- Top plate of a brick-built robot: it joins four modules from above and carries what pupils add.
- Datum: middle of its lower rim; y points rearward, z up.
- Below: 30 studs, six across and five along, 16 mm apart and centred on the datum; 9.4 mm wide, 4.5 mm high. Drive modules at x ±24 and ±40; a power module at x ±8, y -16 to 32; a nose brick at x ±8, y -32.
- Above: one brick layer higher, at z 9.6, a 43 g controller covers 4 x 3 stud places centred on y -16. Up to 200 g of bricks go along the sides.
- A cable plug, 17.8 x 4.5 mm, goes down through it at (0, 24). A camera looks rearward over the middle.
- The whole robot, 5.5 N, may be lifted by it, yet six-year-olds must be able to pull it off.
- 5,000 a year.

Thirty studs gripped at every tube would be too much for small hands, so the grip is rationed. Six 13.27 mm tubes squeeze their studs by 0.02 mm, spread so that each module is held. Thirteen more, at 13.1 mm, only guide the studs and prop the plate. Ribs along the walls grip the outer studs.

Such fits call for injection-moulded ABS. Everything lies along the pull, so a two-half mould is enough.

The outline is 95.8 x 79.8 mm, 0.2 mm under the grid, so that neighbouring bricks don't jam. Height is one layer, 9.6 mm, with 1.5 mm walls.

On top are 14 studs: five along each side, for added bricks where the controller leaves room, and four at x ±8, y -32 and -16 for the controller. The rear middle is plain, which gives bricks no hold near the cable or in the camera's view.

The plug's window is 19.4 x 6.1 mm, 0.8 mm clear all round, with a chamfered edge to guide it in. Just below, the tubes at x ±16 reach 0.35 mm in under its ends, so the plug has 0.45 mm there, which still lets it through.

The part in CadQuery (millimetres):

```python
"""Deck."""

import math
import cadquery as cq

WALL, RIB = 1.5, 1.0
DRAFT, HOUSING_DRAFT = 0.7, 1  # walls, studs, ribs and the tubes' outsides; the tubes' bores
SLOPE, HOUSING_SLOPE = math.tan(math.radians(DRAFT)), math.tan(math.radians(HOUSING_DRAFT))
LEAD_IN = 0.3
ROOT_R = 0.6
PITCH, BRICK_GAP, BRICK_H = 16, 0.2, 9.6
STUD, STUD_H = 9.4, 4.5  # across the flats of the octagon
STUD_BORE = 6.5  # takes the tube of a small-stud brick
GRIP = 0.02  # squeeze of a stud at each tube and wall rib; as for all toy bricks, the moulds are tuned to 0.01 against a gauge brick
TUBE = PITCH * math.sqrt(2) - STUD + 2 * GRIP
TUBE_WALL = 1.0
FREE_TUBE = 13.1  # a tube that only guides the studs and props its plate
DECK_GRID = (6, 5)
BRICK_EDGE = 0.3
MOUNT_STUDS = [(x, y) for x in (-8, 8) for y in (-32, -16)]  # under the controller
DECK_GRIPS = [(-32, -24), (32, -24), (-32, 24), (32, 24), (0, -24), (0, 8)]  # only these tubes squeeze: two on each drive module and on the power module, which shares the one at (0, -24) with the nose brick
LEAD_Y = 24
DECK_WINDOW = (19.4, 6.1)


def row(count, pitch):
    return [(k - (count - 1) / 2) * pitch for k in range(count)]


def stud_places(grid):
    return [(u, v) for u in row(grid[0], PITCH) for v in row(grid[1], PITCH)]


def octagon(flats):
    radius = flats / 2 / math.cos(math.radians(22.5))
    angles = [math.radians(22.5 + 45 * k) for k in range(8)]
    return [(radius * math.cos(a), radius * math.sin(a)) for a in angles]


def stud():
    bore = cq.Solid.makeCone(STUD_BORE / 2 - STUD_H * SLOPE, STUD_BORE / 2, STUD_H)
    return (
        cq.Workplane("XY")
        .polyline(octagon(STUD))
        .close()
        .extrude(STUD_H, taper=DRAFT)
        .faces(">Z")
        .edges()
        .chamfer(LEAD_IN)
        .cut(cq.Workplane(obj=bore))
    )


def tubes(places, height, size=TUBE):
    """Tubes that have their size at z = 0, and the studs' taper up to their root."""
    outside = cq.Solid.makeCone(size / 2, size / 2 + height * SLOPE, height)
    bore = cq.Solid.makeCone(size / 2 - TUBE_WALL, size / 2 - TUBE_WALL - height * HOUSING_SLOPE, height)
    tube = outside.cut(bore)
    return cq.Workplane("XY").pushPoints(places).eachpoint(lambda loc: tube.moved(loc), True)


def tube_places(grid):
    return stud_places((grid[0] - 1, grid[1] - 1))


def wall_ribs(grid, walls, z):
    """The wall ribs of a brick's underside, from their root at z; they taper to their standard sizes at z = 0."""
    grow = z * SLOPE
    x1, y1 = walls[0] / 2, walls[1] / 2
    xs, ys = row(grid[0], PITCH), row(grid[1], PITCH)
    reach, half = STUD / 2 - GRIP - grow, RIB / 2 + grow
    x0, y0 = xs[-1] + reach, ys[-1] + reach
    return (
        cq.Workplane("XY", origin=(0, 0, z))
        .pushPoints([(side * (x0 + x1) / 2, v) for side in (-1, 1) for v in ys])
        .rect(x1 - x0, 2 * half)
        .pushPoints([(u, side * (y0 + y1) / 2) for side in (-1, 1) for u in xs])
        .rect(2 * half, y1 - y0)
        .extrude(-z, taper=DRAFT)
    )


def room(outline, height):
    """The hollow of a shell that is open below."""
    return (
        cq.Workplane("XY")
        .rect(outline[0] - 2 * WALL, outline[1] - 2 * WALL)
        .extrude(height - WALL, taper=DRAFT)
        .edges("not <Z")
        .fillet(ROOT_R)
    )


def shell_body(outline, height, edge, studs):
    """A hollow box with chamfered edges and studs on top."""
    one_stud = stud().val()
    top_studs = (
        cq.Workplane("XY", origin=(0, 0, height))
        .pushPoints(studs)
        .eachpoint(lambda loc: one_stud.moved(loc), True)
    )
    return (
        cq.Workplane("XY")
        .rect(*outline)
        .extrude(height, taper=DRAFT)
        .edges("not <Z")
        .chamfer(edge)
        .cut(room(outline, height))
        .union(top_studs)
    )


def lead_window(size, top):
    """The window in a roof that the lead's plug goes down through, with its lead-in."""
    roof = cq.Workplane("XY", origin=(0, LEAD_Y, top))
    window = cq.Sketch().rect(*size).vertices().fillet(ROOT_R)
    mouth = (
        cq.Sketch()
        .rect(size[0] + 2 * LEAD_IN, size[1] + 2 * LEAD_IN)
        .vertices()
        .fillet(ROOT_R + LEAD_IN)
    )
    return (
        roof.placeSketch(window)
        .extrude(-WALL)
        .union(roof.placeSketch(mouth).extrude(-LEAD_IN, taper=45))
    )


outline, depth = [n * PITCH - BRICK_GAP for n in DECK_GRID], BRICK_H - WALL
side_studs = [(x, y) for x, y in stud_places(DECK_GRID) if abs(x) > outline[0] / 2 - PITCH]
free_tubes = [p for p in tube_places(DECK_GRID) if p not in (*DECK_GRIPS, (0, LEAD_Y))]

result = (
    shell_body(outline, BRICK_H, BRICK_EDGE, side_studs + MOUNT_STUDS)
    .union(wall_ribs(DECK_GRID, [size - WALL for size in outline], depth))
    .union(tubes(DECK_GRIPS, depth))
    .union(tubes(free_tubes, depth, FREE_TUBE))
    .cut(lead_window(DECK_WINDOW, BRICK_H))
)
```
